This is the heat sink half of a pluggable optical module's case; it carries the other pieces. Datum, in mm: x from the nose's shoulder toward the contacts, y from the centre line, z from the seam with the cover.

- Body 18.35 wide, heat sink face at z -4.25 (Ra 0.8), tip at x 58.3; nose down to z -7.65.
- Two cage tabs hold it at x 18.6, lying outside y 8.4. They are lifted by a wedge 2 high, centred on the seam. The shell's share of the cord pull is 62.5 N.
- A port block brings that pull through lugs 15.4 wide, front faces at x -20.3.
- Processor: 12 x 12, 9 W, centred at x 19.6, face at z -1.
- Optical units: 2.8 W, bases at z -5.7, x -14.1 to -3.6.
- Board: underside at z 1, edges at y 6.6, bare outside y 6.2.
- Latch slider: carries the wedges on two arms of 0.5 strip, inner faces at y 8.65, which dip from x 13.1 to y 7.9 under the cage tabs, and moves 1.6 toward the nose. Two return springs, 1.7 x 10, lie at y 7.75, z -1.2, from x -15.85.
- M1.6 screws: two from the cover at x 45.3, y 7.3 and one from the port block at x -15.9, y 0 are threaded in here; two pass up through the nose into the cover at x -2.2, y 7.
- 50,000 a year.

The shell is a zinc die casting, nickel plated. Everything inside opens to the seam, so the die needs no slides, and 50,000 a year pays for it. Only the heat sink face is milled and three holes tapped.

Heat sets the floor. It is 1 mm thick in general, but rises to z -2.25 under the processor, which leaves 1.25 mm for a thermal pad inside a 0.8 mm kerb. Toward the nose it is 3.65 mm thick, to carry the optical units' heat to the heat sink face.

Each latch pocket ends in a square shoulder beside the wedge's opening, 1.25 mm high and 0.35 mm deep outside the tab's resting place: 62.5 / (2 x 1.25 x 0.35) = 71 MPa, against about 220 yield. Keys 1 mm thick stand in front of the port block's lugs.

Posts reach under the board's edges. Inside y 6.2 they stay 0.3 mm below it, clear of its copper.

CAD program (CadQuery, mm):

```python
"""Shell."""

from math import radians, tan
import cadquery as cq

HALF_W, HALF_H, TIP_X = 18.35 / 2, 8.5 / 2, 58.3  # QSFP-DD module: section, and shoulder to tip, where lip and card end
LATCH_X, STOP_X = 18.6, 48.2  # QSFP-DD: shoulders for the cage's spring tabs, and for its stop
FACE_X = -34
JOINT_X = -25.2
NOSE_BOTTOM = -HALF_H - 3.4
NOSE_LEAN = 0.2
LIP_TOP, LIP_END, LIP_LEAD, LIP_CORNER = -2.65, -3.25, 1.6, 0.4
RIM_X, RIM_Z, RIM_W, WELL_X, WELL_Z = 53.8, -2, 0.65, 55, -3.3  # the lip's recess, between two rims
LEG_X = 47
DRAFT, CORE_DRAFT, SEAT_DRAFT, LEAD_ANGLE = 1, 1.5, 0.5, 15
EDGE_R, CORNER_R, FIT, PLAY, GAP, LEAST_WALL = 0.3, 0.5, 0.05, 0.1, 0.15, 0.6
PORT_Z = -0.9
PORT_DEPTH = 13.7
BLOCK_BOTTOM = -6.15
BLOCK_L = 14.7
TENON_Y = 6.8
SPIGOT_L = 1.6
TAIL_L, TAIL_W, TAIL_Z = 3.4, 3.2, (-3.6, 0.1)
FLANGE_X = FACE_X + BLOCK_L + SPIGOT_L
BAY_Y, RING_Y, FLANGE_Y, OPTICS_Y, FLEX_Y, TRAY_Y, ROOM_Y, THROAT_Y = 7.8, 7, 6, 5.75, 5.45, 6.15, 6.7, 5.7
BAY_H, SILL_H, OPTICS_H = 5.55, 4.75, 5.4
FLOOR = -3.25
SPREADER_Z = -0.6
SPREADER_X, BOSS_X, WALL_X, KEY_T = -1.3, 43.6, 45.9, 1
POST_XS, POST_L, POST_Y, WALL_GAP = (2.4, 42.2), 2, 6.05, 0.15
MARGIN_Y, LANE_GAP = 6.2, 0.3  # the castings bear on the board's bare margins only
STRIP_T, BEND_R, STROKE = 0.5, 0.5, 1.6
ARM_Y, CHANNEL_Y, ARM_Z, ARM_LOW, WEDGE_Z = 8.9, 8.45, 2.35, -3.3, 1  # ARM_Y is the middle of the strip
BRIDGE_Z, RECESS_Z = NOSE_BOTTOM + STRIP_T / 2, PORT_Z + BLOCK_BOTTOM
CHEEK_REAR = -16
CHEEK_SLANT = 2.3
HEEL_X = -2.4
DIP_X = 13.1
DIP = 0.75
ARM_END = 18.1
WEDGE_ANGLE = 23
WEDGE_END = 21.6
DIP_Y = ARM_Y - DIP
POCKET_Y = DIP_Y - STRIP_T / 2  # the arms are toed in and ride on the pockets' floors
SHOULDER_Y = 8.75
WINDOW_XS, WINDOW_Z, WINDOW = (-9.2, -5.9), -1.2, 2.1
LANCE_X = WINDOW_XS[1] + WINDOW / 2 - BEND_R - STRIP_T / 2
SIDE_SLOT_X = (-8.8, -7.4)
SPRING_D = 1.7
SPRING_L = 10
SPRING_Y = 7.75
SPRING_X = LANCE_X - STRIP_T / 2 - SPRING_L
TAB_Z = BRIDGE_Z
TAB_T = 2
SEAM = TAB_T / 2 - TAB_Z  # 8.4, farther from the seam than any of the shell, for cuts right through
BOARD_Z = 1
DSP_X, DSP_W, DSP_H = 19.6, 12, 2
UNIT_X = -14.1
UNIT_L = 10.5
DSP_GAP = 1.25
KERB = 0.8
GASKET_T = 1
SQUEEZED = 0.8
SEAL_R = 0.19
GROOVE_W = 0.55
SEAL_X, SEAL_Y, SEAL_L = 21.7, TRAY_Y + LEAST_WALL + GROOVE_W / 2, 44
NEST_Z = BOARD_Z - DSP_H - DSP_GAP
FLANGE_T = 0.6
NECK_X = FLANGE_X + FLANGE_T
SCREW_D = 1.6
HEAD_D = 2.4
CLEAR_D = 1.8
SCREW_X = 45.3
SCREW_Y = 7.3
NOSE_SCREW_X = -2.2
NOSE_SCREW_Y = 7
NOSE_SCREW_Z = -3.8
TAIL_SCREW_X = FLANGE_X + TAIL_L - TAIL_W / 2
SIDES = (-1, 1)
SCREWS = [(SCREW_X, s * SCREW_Y) for s in SIDES]
NOSE_SCREWS = [(NOSE_SCREW_X, s * NOSE_SCREW_Y) for s in SIDES]


def run(height, angle):
    """How far a face that leans by the angle moves over its height."""
    return abs(height) * tan(radians(angle))


def both_sides(corners):
    """Half an outline, closed by its mirror image."""
    return corners + [(x, -y) for x, y in reversed(corners)]


def level(zs):
    """The workplane at height zs[0] that faces zs[1]."""
    return cq.Workplane(cq.Plane((0, 0, zs[0]), (1, 0, 0), (0, 0, zs[1] - zs[0])))


def pad(xs, ys, zs, draft=CORE_DRAFT, r=0, end_r=0):
    """A rectangle with corners r at zs[0], extruded with draft to zs[1], where end_r rounds it.
    ys: a half width, or (inner, outer) for one on each side."""
    x = sum(xs) / 2
    if isinstance(ys, tuple):
        width, places = ys[1] - ys[0], [(x, s * sum(ys) / 2) for s in SIDES]
    else:
        width, places = 2 * ys, [(x, 0)]
    face = cq.Sketch().push(places).rect(xs[1] - xs[0], width)
    if r:
        face = face.reset().vertices().fillet(r)
    feature = level(zs).placeSketch(face).extrude(abs(zs[1] - zs[0]), taper=draft)
    if end_r:
        feature = feature.faces(">Z" if zs[1] > zs[0] else "<Z").edges().fillet(end_r)
    return feature


def post(places, d, zs, draft=CORE_DRAFT):
    """Round bosses or holes of diameter d at zs[0], with draft to zs[1]."""
    height = abs(zs[1] - zs[0])
    cone = cq.Solid.makeCone(d / 2, d / 2 - run(height, draft), height)
    return level(zs).pushPoints(places).eachpoint(lambda loc: cone.moved(loc), True)


def groove(x, y, length, way):
    """Grooves in the seam for a pair of gaskets."""
    return pad((x - length / 2 - GAP, x + length / 2 + GAP), (y - GROOVE_W / 2, y + GROOVE_W / 2),
               (0, way * SQUEEZED * GASKET_T), DRAFT, SEAL_R)


def half_housing(profile, channel, way, room_y, depth):
    """What shell (way -1) and cover (way 1) share: sides, slider channels, latch pockets and rooms."""
    bay, sill, optics = (PORT_Z + way * h for h in (BAY_H, SILL_H, OPTICS_H))
    pockets = (
        level((0, way))
        .polyline([(DIP_X - STROKE, POCKET_Y), (LATCH_X, POCKET_Y), (LATCH_X, SHOULDER_Y),
                   (LATCH_X + run(1, 90 - WEDGE_ANGLE), SHOULDER_Y + 1), (DIP_X - STROKE, SHOULDER_Y + 1)])
        .close()
        .extrude(ARM_Z + PLAY, taper=SEAT_DRAFT)
        .mirror("XZ", union=True)
    )
    side = cq.Plane((0, -HALF_W, way * HALF_H), (1, 0, 0), (0, -1, -way * run(1, DRAFT)))
    bed = cq.Plane((0, -CHANNEL_Y, 0), (1, 0, 0), (0, -1, -way * run(1, SEAT_DRAFT)))
    channel_face = channel.reset().faces().val().moved(cq.Location(bed))
    half = (
        cq.Workplane("XZ").polyline(profile).close().extrude(HALF_W + 1)
        .cut(cq.Workplane(side).rect(4 * TIP_X, 4 * TIP_X).extrude(HALF_W))
        .cut(cq.Solid.extrudeLinear(channel_face, cq.Vector(0, -1, 0)))
        .mirror("XZ", union=True)
    )
    half = (
        half.edges("|X")
        .filter(lambda e: way * e.Center().z > HALF_H - FIT and e.Length() > 3)
        .fillet(EDGE_R)
        .intersect(cq.Workplane("XZ").polyline(profile).close().extrude(HALF_W + 1, both=True))
    )
    # latch pockets, which end in the shoulders that the cage holds
    half = half.cut(pockets)
    half = half.cut(pad((ARM_END, WEDGE_END + 0.4), (POCKET_Y, HALF_W + 1), (0, way * (WEDGE_Z + 2 * PLAY)), SEAT_DRAFT))
    # bay for the port block, with keys in front of its lugs; its gasket's seat, with a lead-in at the seam
    key_x = FACE_X + PORT_DEPTH
    half = (
        half.cut(pad((JOINT_X - 2, FACE_X + BLOCK_L + GAP), BAY_Y, (0, bay), SEAT_DRAFT, GAP))
        .union(pad((key_x - KEY_T, key_x), (TENON_Y + PLAY, BAY_Y + 0.3), (bay, 0), SEAT_DRAFT))
        .cut(pad((key_x, FLANGE_X + GAP), RING_Y, (0, bay), SEAT_DRAFT, GAP))
        .cut(pad((key_x + PLAY, FLANGE_X + 2 * PLAY), RING_Y + run(1.2, LEAD_ANGLE), (0, way * 1.5), LEAD_ANGLE))
    )
    # rooms for flanges, necks (over a sill that backs the flanges), optics, flexes and board
    for xs, y, z in (((key_x, NECK_X + 2 * PLAY), FLANGE_Y, optics), ((key_x, UNIT_X + 2), FLEX_Y, sill),
                     ((UNIT_X - 0.2, UNIT_X + UNIT_L + 0.4), OPTICS_Y, optics), ((UNIT_X, 2), FLEX_Y, depth),
                     ((0, BOSS_X), room_y, depth), ((BOSS_X - 2, WALL_X), THROAT_Y, depth)):
        half = half.cut(pad(xs, y, (0, z), DRAFT, CORNER_R, EDGE_R))
    return half


front, slant = JOINT_X + GAP, ARM_LOW - PLAY
profile = [(front, RECESS_Z), (CHEEK_REAR, RECESS_Z), (CHEEK_REAR, NOSE_BOTTOM), (-NOSE_LEAN, NOSE_BOTTOM), (0, -HALF_H),
           (TIP_X - LIP_LEAD, -HALF_H), (TIP_X, LIP_END), (TIP_X, LIP_TOP), (RIM_X + RIM_Z - LIP_TOP, LIP_TOP), (RIM_X, RIM_Z),
           (LEG_X, RIM_Z), (LEG_X - PLAY, 0), (front + run(RECESS_Z, DRAFT), 0)]
channel = (
    cq.Sketch()
    .polygon([(FACE_X, -SEAM), (CHEEK_REAR, -SEAM), (CHEEK_REAR, slant - CHEEK_SLANT - PLAY),
              (CHEEK_REAR + CHEEK_SLANT + PLAY, slant), (HEEL_X + 0.6, slant), (HEEL_X + 0.6, -ARM_Z - PLAY),
              (DIP_X, -ARM_Z - PLAY), (DIP_X, 1), (FACE_X, 1), (FACE_X, -SEAM)])
    # the two ends of the slant
    .vertices(cq.selectors.BoxSelector((CHEEK_REAR - 1, slant - CHEEK_SLANT - 1, -1),
                                       (CHEEK_REAR + CHEEK_SLANT + 1, slant + 1, 1)))
    .fillet(0.5)
)
spring_ys = (SPRING_Y - SPRING_D / 2 - FIT, HALF_W)
shell = half_housing(profile, channel, -1, TRAY_Y, FLOOR)
# the lip's corners lead it into the cage; its recess lies under the card
plan = [(FACE_X, HALF_W), (TIP_X - LIP_LEAD, HALF_W), (TIP_X, HALF_W - LIP_CORNER)]
shell = (
    shell.intersect(cq.Workplane("XY").polyline(both_sides(plan)).close().extrude(SEAM, both=True))
    .cut(pad((STOP_X, WELL_X), HALF_W - RIM_W, (RIM_Z, WELL_Z), r=CORNER_R, end_r=EDGE_R))
)
# spring pockets, deeper where the slider's lances run, and the upright slots under them
shell = (
    shell.cut(pad((SPRING_X - FIT / 2, LANCE_X), spring_ys, (0, WINDOW_Z - SPRING_D / 2 - FIT), DRAFT))
    .cut(pad((sum(SIDE_SLOT_X) / 2, LANCE_X + 0.9), spring_ys, (0, WINDOW_Z - WINDOW / 2 - GAP), DRAFT))
    .cut(pad(SIDE_SLOT_X, (SPRING_Y + 0.3, HALF_W + 1), (WINDOW_Z, -SEAM), DRAFT))
)
# gap for the port block, and the boss that its tail is screwed to
shell = (
    shell.cut(pad((FACE_X, FACE_X + BLOCK_L + GAP), TENON_Y + PLAY, (PORT_Z - BAY_H, -SEAM), DRAFT))
    .union(post([(TAIL_SCREW_X, 0)], TAIL_W, (TAIL_Z[0], PORT_Z - BAY_H - PLAY), -CORE_DRAFT))
)
# a thick floor leads the optics' heat to the heat sink; pedestal with a nest for the processor's pad
r = DSP_W / 2 - 0.1
shell = (
    shell.union(pad((SPREADER_X, DSP_X - r - 0.2), TRAY_Y + 0.6, (FLOOR, SPREADER_Z), 10))
    .union(pad((DSP_X - r - 1, DSP_X + r + 0.8), TRAY_Y + 0.3, (FLOOR, NEST_Z + KERB)))
    .cut(pad((DSP_X - r, DSP_X + r), r, (NEST_Z + KERB, NEST_Z), r=CORNER_R))
)
# the rear wall rises between the cover's legs to the card, and closes the shield
shell = shell.union(pad((WALL_X, LEG_X - PLAY), THROAT_Y - GAP, (0, BOARD_Z - WALL_GAP)))
# posts under the board's edges, stepped to clear its lanes
for x in POST_XS:
    shell = shell.union(pad((x - POST_L / 2, x + POST_L / 2), (POST_Y - PLAY, ROOM_Y - FIT), (FLOOR, BOARD_Z - FIT), SEAT_DRAFT))
shell = (
    shell.cut(pad((0, BOSS_X), MARGIN_Y, (BOARD_Z, BOARD_Z - LANE_GAP)))
    .cut(groove(SEAL_X, SEAL_Y, SEAL_L, -1))
    .cut(post(NOSE_SCREWS, HEAD_D + 2 * PLAY, (NOSE_SCREW_Z, NOSE_BOTTOM), -CORE_DRAFT))
    .cut(post(NOSE_SCREWS, CLEAR_D, (NOSE_SCREW_Z, 0), -DRAFT))
    .cut(post([(TAIL_SCREW_X, 0)], TAIL_W, (RECESS_Z, NOSE_BOTTOM), -LEAD_ANGLE))
    .cut(cq.Workplane("XY").pushPoints(SCREWS + [(TAIL_SCREW_X, 0)]).circle(SCREW_D / 2).extrude(SEAM, both=True))
)

result = shell
```
